This part carries the wheel of a robotic mower on the end of a gearbox shaft. Datum: the gearbox's mounting face; distances run forwards, towards the wheel.

- Wheel hub: hexagon 23 across flats, from 24 to 95, with an M8 screw 20 deep in the end.
- Gearbox shaft: 15.02 js6, its tip at 23. A 5 mm wide key, 16 long and centred at 9, stands 2 proud. A cross hole lies at 6.5, 70° round from the key, clockwise as seen from the wheel; it is drilled 1.85 and reamed to 2 through both shafts once they are pressed together.
- Stop: a 20 mm sleeve, whose face lies 0.5 behind the datum inside a 28 mm opening. A shaft seal fills the opening from 1 behind the datum.
- The chassis wall in front of the datum has a 30 mm hole.
- Loads: 20 N·m; 600 N across the shaft at 59.5; 110 N outwards at the tyre, 120 mm off the axis. It must not work off.
- Wet grass, mud and fertiliser.

We need 1,500 a year.

Stainless 303 stands the wet and cuts freely, which matters with a deep bore, a keyway and six flats in one piece. It is turned from both ends, then broached and milled.

The neck is 26 mm, which clears the 28 mm opening. A full 23 mm hexagon measures 26.6 over its corners, so the corners become narrow round lands, and a 3 mm cone leads the hub on.

The 15 mm bore grips the shaft with 0.02 of interference over 22 mm and takes the bending. The keyway takes the torque: 2.7 kN on 11 × 1.7 mm is 143 MPa. A cross hole for a spring pin and an M4 set screw opposite the key hold it against a pull.

Beyond the keyway the bore widens to 20.5 for the broach's chips. That leaves 1.25 mm under the flats for 4.5 mm of length, the thinnest wall, where 20 N·m gives about 21 MPa in shear and the 600 N about 33 MPa in bending. The 110 N at the tyre adds 13.2 N·m, or about 21 MPa, which makes 54 MPa in bending; 303 yields at about 190.

The model, in build123d:

```python
"""Hexagon shaft. Origin on the mounting face's plane; +z runs into the gearbox, so distances towards the wheel are negative; the key is toward +x."""

import math
from build123d import *

LEAD = 0.5  # lead-in of bores and shaft ends
TAP_DRILL = {2: 1.6, 3: 2.5, 4: 3.3, 5: 4.2, 8: 6.8}
DRILL_POINT = 140  # carbide drills
HEX_TIP_AT = -95
HEX_END_AT = 0.5  # the neck dips into the flange, in front of the seal
HEX_AF = 23  # wheel seat, h9
HEX_L = 71
HEX_ROOT_R = 1
NECK_D = 26
TIP_D = 21
TIP_L = 3
WHEEL_THREAD = 8  # wheel screw, ISO metric M8
WHEEL_THREAD_L = 20
WHEEL_DRILL_L = 25
WHEEL_SINK_D = 10.5
SOCKET_L, SEAT_L = 30, 22  # pressed on until the neck meets the seal sleeve
CHIP_ROOM_D = 20.5  # run-out of the keyway
SOCKET_AT, SEAT_AT = HEX_END_AT - SOCKET_L, HEX_END_AT - SEAT_L
KEY_B = 5
KEY_HUB_DEPTH = 2.3
KEY_AT = -9
SET_SCREW = 4
CROSS_PIN_D = 2  # drawn as reamed with the gearbox shaft; drilled 1.85 before that
CROSS_PIN_AT = -6.5
CROSS_PIN_TURN = 70  # from the key
CROSS_PIN_SINK_D = 2.8
SHAFT_D = 15
BASE = (Align.CENTER, Align.CENTER, Align.MIN)
CROSS_PIN_PLACE = Pos(0, 0, CROSS_PIN_AT) * Rot(0, 0, CROSS_PIN_TURN) * Rot(0, 90, 0)
SET_SCREW_PLACE = Pos(0, 0, KEY_AT) * Rot(0, -90, 0)


def bore(d, start, end):
    with Locations((0, 0, start)):
        Cylinder(d / 2, end - start, align=BASE, mode=Mode.SUBTRACT)


def rims(part, *places):
    """The circular edges about the axis at each (diameter, z)."""
    circles = part.edges().filter_by(GeomType.CIRCLE)
    return [e for e in circles for d, z in places if abs(2 * e.radius - d) < 1e-3 and (e.arc_center - Vector(0, 0, z)).length < 1e-3]


def point_length(d):
    return d / 2 / math.tan(math.radians(DRILL_POINT / 2))


def blind_hole(d, depth, sink_d, core_d=None, core_depth=None):
    """The room of a countersunk blind hole along +z; a tapped or reamed one goes on at its drill's size."""
    core_d, core_depth = core_d or d, core_depth or depth
    core = [(core_d / 2, depth), (core_d / 2, core_depth)] if core_d < d else []
    with BuildPart(mode=Mode.PRIVATE) as room:
        with BuildSketch(Plane.XZ):
            Polygon((0, 0), (sink_d / 2, 0), (d / 2, (sink_d - d) / 2), (d / 2, depth), *core, (0, core_depth + point_length(core_d)), align=None)
        revolve(axis=Axis.Z)
    return room.part


def cross_pin_sink(d, side):
    """The countersink of the spring pin's hole, on a shaft of diameter d."""
    with Locations(CROSS_PIN_PLACE * Rot(0 if side > 0 else 180, 0, 0) * Pos(0, 0, d / 2)):
        CounterSinkHole(CROSS_PIN_D / 2, CROSS_PIN_SINK_D / 2, CROSS_PIN_D, 90)


flats_end = HEX_TIP_AT + HEX_L
with BuildPart() as shaft:
    with BuildSketch(Plane.XZ):
        Polygon((0, HEX_TIP_AT), (TIP_D / 2, HEX_TIP_AT), (NECK_D / 2, HEX_TIP_AT + TIP_L), (NECK_D / 2, HEX_END_AT), (0, HEX_END_AT), align=None)
    revolve(axis=Axis.Z)
    bore(SHAFT_D, SEAT_AT, HEX_END_AT)
    bore(CHIP_ROOM_D, SOCKET_AT, SEAT_AT)
    chamfer(rims(shaft, (NECK_D, HEX_END_AT), (SHAFT_D, HEX_END_AT)), LEAD)
    with Locations((0, 0, HEX_TIP_AT)):
        add(blind_hole(WHEEL_THREAD, WHEEL_THREAD_L, WHEEL_SINK_D, TAP_DRILL[WHEEL_THREAD], WHEEL_DRILL_L), mode=Mode.SUBTRACT)
    for k in range(6):  # the flats, each ending in the cutter's corner radius
        with BuildSketch(Plane.XZ.rotated((0, 0, 60 * k))) as cut:
            with Locations((HEX_AF / 2, flats_end)):
                Rectangle(TIP_L, HEX_L + TIP_L, align=(Align.MIN, Align.MAX))
            fillet(cut.vertices().group_by(Axis.X)[0].sort_by(Axis.Y)[-1], HEX_ROOT_R)
        extrude(amount=NECK_D / 2, both=True, mode=Mode.SUBTRACT)
    with Locations((0, 0, SEAT_AT)):  # keyway
        Box(SHAFT_D / 2 + KEY_HUB_DEPTH, KEY_B, SEAT_L, align=(Align.MIN, Align.CENTER, Align.MIN), mode=Mode.SUBTRACT)
    with Locations(SET_SCREW_PLACE):
        Cylinder(SET_SCREW / 2, NECK_D, align=BASE, mode=Mode.SUBTRACT)
    with Locations(CROSS_PIN_PLACE):
        Cylinder(CROSS_PIN_D / 2, 2 * NECK_D, mode=Mode.SUBTRACT)
    for side in (1, -1):
        cross_pin_sink(NECK_D, side)

result = shaft.part
```
